A robot's vacuum gripper needs a sensor that sees whether a carton hangs below. This part holds it. Datum: the gripper's axis at the upper clamping face; x toward the sensor, z up.

- It is clamped between two 63 mm round faces by four M6 screws on a 50 circle at 45°. A 22 mm spigot, 8 long, comes from above, with a 4 mm dowel on that circle at 22.5°. Both go on into the gripper.
- Sensor: 11 × 31 × 20, 20 g, two M3 × 16 screws 25.4 apart, centre at z −42, facing down on the carton.
- The gripper's head reaches x 132, with its top at z −39. The carton reaches x 200, with its top at z −96.
- An ejector's top is at z −13 beside the axis.
- A 50 N knock on the sensor's end may move it 1.5 mm at most.
- Light, since the arm carries it. 20 a year.

An angle of sheet reaches over the gripper's head and down beside it. Aluminium 5052-H32 is light and bends well; it is laser-cut, bent and tumbled.

The leg's outer face is at x 175, so the sensor on its inner side stands 27 mm clear of the head and well inside the carton's edge. The leg is 54 mm long and ends 2 mm below the sensor.

Thickness is 5 mm. A 50 N knock acts about 141 mm beyond the clamp, and with a 68 mm width that gives 0.9 mm and 25 MPa. At 3 mm thickness it would give over 4 mm. The M3 threads also get their full 5 mm.

The clamped end is rounded to R34, just past the 63 mm faces. Its holes are 22.3 mm for the spigot, 4.3 mm for the dowel and 6.6 mm for the screws, so spigot and dowel place the gripper, not this sheet. The bend's inside radius is 8 mm.

The model, in OpenSCAD:

```openscad
// Tool bracket.

$fn = 96;
eps = 0.01;

TOOL_SCREW_CLEAR = 6.6;
DOWEL_ANGLE = 22.5;
TOOL_CIRCLE = 50;
SPACER_SPIGOT = 22;
SPACER_DOWEL = 4;
TOOL_BRACKET = 5;
TOOL_BRACKET_WIDTH = 68;
TOOL_BRACKET_REACH = 175;
TOOL_BRACKET_LEG = 54;
TOOL_BRACKET_RADIUS = 8;
CARTON_SENSOR_DROP = 42;
SENSOR_HOLES = 25.4;

function arc(centre, radius, from, to, steps = 24) =
    [for (k = [0 : steps])
        let (a = from + (to - from) * k / steps)
        centre + radius * [cos(a), sin(a)]];

// The section of bent sheet: a flat from x = 0 to the reach, then a leg down.
module bent_section(reach, leg, thickness, radius) {
    bend = [reach - thickness - radius, -thickness - radius];
    polygon(concat(
        [[reach - thickness, -leg], [reach, -leg]],
        arc(bend, radius + thickness, 0, 90),
        [[0, 0], [0, -thickness]],
        arc(bend, radius, 90, 0)
    ));
}

// Round hole down through the flat.
module flat_hole(diameter) {
    translate([0, 0, -TOOL_BRACKET - eps])
        cylinder(d = diameter, h = TOOL_BRACKET + 2 * eps);
}

difference() {
    union() {
        rotate([90, 0, 0])
            linear_extrude(TOOL_BRACKET_WIDTH, center = true)
                bent_section(TOOL_BRACKET_REACH, TOOL_BRACKET_LEG, TOOL_BRACKET, TOOL_BRACKET_RADIUS);
        translate([0, 0, -TOOL_BRACKET])
            cylinder(d = TOOL_BRACKET_WIDTH, h = TOOL_BRACKET);
    }

    // spigot, gripper screws and dowel
    flat_hole(SPACER_SPIGOT + 0.3);
    for (a = [45 : 90 : 315])
        rotate([0, 0, a])
            translate([TOOL_CIRCLE / 2, 0, 0])
                flat_hole(TOOL_SCREW_CLEAR);
    rotate([0, 0, DOWEL_ANGLE])
        translate([TOOL_CIRCLE / 2, 0, 0])
            flat_hole(SPACER_DOWEL + 0.3);

    // carton sensor
    for (y = [-SENSOR_HOLES / 2, SENSOR_HOLES / 2])
        translate([TOOL_BRACKET_REACH - TOOL_BRACKET - eps, y, -CARTON_SENSOR_DROP])
            rotate([90, 0, 90])
                cylinder(d = 3, h = TOOL_BRACKET + 2 * eps);
}
```
